Datum: cube axis on the wall, z up, back at -x.
- Holds two circuit boards apart and closes the cover's charging bay round the socket.
- Lower board: top at z = 28.8, x = -14 to 8.6, y = -10 to 15.2, with plugs and a switch at y below -4; must be held down.
- Upper board: underside z = 32.8, 0.8 thick, peg holes 1.4 mm at (9.3, -8.5) and (9.3, 7).
- Chassis posts: 3.6 mm across near their tops, which are at z = 31.8, at (-7.3, -11.2) and (8.3, 11.2); 1.7 mm screws come down through the upper board.
- Chassis front wall: x = 9 to 10.3 at its top, which is also at z = 31.8, across the whole width.
- USB-C socket: 8.94 x 3.16, centre y = 3.8, z = 30.4, mouth at x = -15.2. Lamp at y = 11, z = 29.2.
- Bay: y = -2.9 to 12, z = 26.9 to 33.9; cover's inner face x = -15.5, curving in above z = 32 to x = -15.0 at z = 34.
- Keep clear: x beyond 10.4 within |y| = 5.5 (slider); the corner x < -13.3, y < -3.3 (switch knob); a connector 3.8 x 4.7 at (5, 4).
- Fitted after the socket.
- Load: a 50 N thumb on the upper board.
- 50,000 a year.

The frame has to slide over a socket that is already soldered, so its collars round the chassis posts are only half rings, open toward the front. It drops in 1.5 mm back and moves forward until they lie round the posts.

A 1 mm thick ring with 1.6 mm bars rests on the post tops and the chassis' front wall, which puts the upper board at its height and passes a thumb's push into the chassis. The middle stays open for the connector. Two 1.5 mm legs reach down 3 mm and hold the lower board, so it needs no screws of its own; the upper board's two screws clamp the whole stack. Two pegs place that board.

The back panel is 1.2 mm thick and overlaps the bay on all sides. It has a 9.2 x 3.5 mm opening for the socket and a 1.2 mm hole for the lamp.

ABS suits the light duty. One mould slide forms the panel's face and openings.

CAD program (CadQuery, mm):

```python
"""Board frame. Spaces the two boards; its panel closes the port bay."""

import math
import cadquery as cq

BODY = 34.5
DRAFT = 0.5  # degrees, on the panel's side edges and inner face
POST_SLOPE = math.tan(math.radians(0.75))  # draft of posts and core pins
PLAY = 0.1  # a side, between mouldings
LEAD_IN = 0.3
POSTS = [(-7.3, -11.2), (8.3, 11.2)]
POST_D = 4
PEG_D = 1.3
CASE_CLEAR = 1.9
BOARD_T = 0.8
LOWER_Z, STACK_H, FRAME_T = 28, 4, 1  # the boards stand as far apart as their link is high
LOWER_TOP = LOWER_Z + BOARD_T
UPPER_Z = LOWER_TOP + STACK_H
FRAME_Z = (UPPER_Z - FRAME_T, UPPER_Z)
BOARD_PEGS = [(9.3, -8.5), (9.3, 7)]
FRAME_W, FRAME_FRONT, FRAME_BAR, FRAME_R, EYE_D = 27, 10.1, 1.6, 1.7, 6
FRAME_LEGS, FRAME_LEG_D = [(-7.5, 12.7), (7.6, -2.8)], 1.5
PANEL_X, PANEL_Y, PANEL_Z, PANEL_BROW = (-15.3, -14.1), (-3.25, 12.3), (26, 34), 0.45
USB_AT = (-11.8, 3.8)
USB_SIZE = (8.94, 3.16, 6.8)
USB_OPENING = (9.2, 3.5)
USB_Z = LOWER_TOP + USB_SIZE[1] / 2
KNOB_WAY = (-13.3, -3.2)  # x, y: frame and top board stay clear of this corner, where the knob comes down
LAMP_HOLE, LAMP_AT = 1.2, (11, LOWER_TOP + 0.4)  # y, z: in front of the side-firing LED


def middle(span):
    return (span[0] + span[1]) / 2


def length(span):
    return span[1] - span[0]


def wider(span, by):
    return span[0] - by, span[1] + by


def about(centre, width):
    return centre - width / 2, centre + width / 2


def block(xs, ys, zs):
    """A box by its three spans."""
    return cq.Workplane(origin=(xs[0], ys[0], zs[0])).box(length(xs), length(ys), length(zs), centered=False)


def drafted_post(at, d, zs):
    """A round post or core pin that is d across at zs[0] and narrows toward zs[1]."""
    h = abs(length(zs))
    way = cq.Vector(0, 0, 1 if zs[1] > zs[0] else -1)
    return cq.Solid.makeCone(d / 2, d / 2 - POST_SLOPE * h, h, cq.Vector(*at, zs[0]), way)


def panel_openings():
    usb = (
        block(PANEL_X, about(USB_AT[1], USB_OPENING[0]), about(USB_Z, USB_OPENING[1]))
        .edges("|X")
        .fillet(USB_OPENING[1] / 2 - LEAD_IN)
    )
    lamp = cq.Workplane("YZ", origin=(PANEL_X[0], *LAMP_AT)).circle(LAMP_HOLE / 2).extrude(length(PANEL_X))
    return usb.union(lamp)


back, under = KNOB_WAY[0], FRAME_Z[0]
level = cq.Workplane("XY", origin=(0, 0, under))

frame = (
    block((back, FRAME_FRONT), about(0, FRAME_W), FRAME_Z)
    .edges("|Z")
    .fillet(FRAME_R)
    .cut(block(wider((back, FRAME_FRONT), -FRAME_BAR), about(0, FRAME_W - 2 * FRAME_BAR), FRAME_Z))
    .union(block((PANEL_X[0], back + FRAME_BAR), PANEL_Y, FRAME_Z))
    .cut(block((PANEL_X[1], 0), about(USB_AT[1], USB_OPENING[0]), FRAME_Z))
    .union(level.pushPoints(POSTS).circle(EYE_D / 2).extrude(FRAME_T))
    .cut(level.pushPoints(POSTS).circle(CASE_CLEAR / 2).extrude(FRAME_T))
    .union(level.pushPoints(FRAME_LEGS).circle(FRAME_LEG_D / 2 + LEAD_IN).extrude(FRAME_T))
)

# port panel
panel_root = (PANEL_X[0] - 1, PANEL_X[1])
panel = (
    cq.Workplane("XY", origin=(middle(panel_root), middle(PANEL_Y), under))
    .rect(length(panel_root), length(PANEL_Y))
    .extrude(PANEL_Z[0] - under, taper=DRAFT)
)
outside = (
    cq.Workplane("XZ")
    .polyline([
        (PANEL_X[0], PANEL_Z[0]),
        (PANEL_X[0], under),
        (PANEL_X[0] + PANEL_BROW, PANEL_Z[1]),
        (-BODY, PANEL_Z[1]),
        (-BODY, PANEL_Z[0]),
    ])
    .close()
    .extrude(FRAME_W, both=True)
)
frame = (
    frame.union(panel)
    .union(block(PANEL_X, PANEL_Y, (under, PANEL_Z[1])))
    .cut(outside)
    .cut(panel_openings())
)

# half collars that run onto the chassis' posts
collars = level.pushPoints(POSTS).circle(EYE_D / 2).circle(POST_D / 2 - PLAY / 2).extrude(-FRAME_T)
open_halves = level.pushPoints(POSTS).rect(EYE_D, EYE_D, centered=(False, True)).extrude(-FRAME_T)
frame = frame.union(collars.cut(open_halves))

for at in FRAME_LEGS:
    frame = frame.union(drafted_post(at, FRAME_LEG_D, (under, LOWER_TOP)))
for x, y in BOARD_PEGS:
    frame = frame.union(cq.Solid.makeCone(PEG_D / 2, PEG_D / 2 - PLAY, BOARD_T, cq.Vector(x, y, FRAME_Z[1])))

result = frame
```
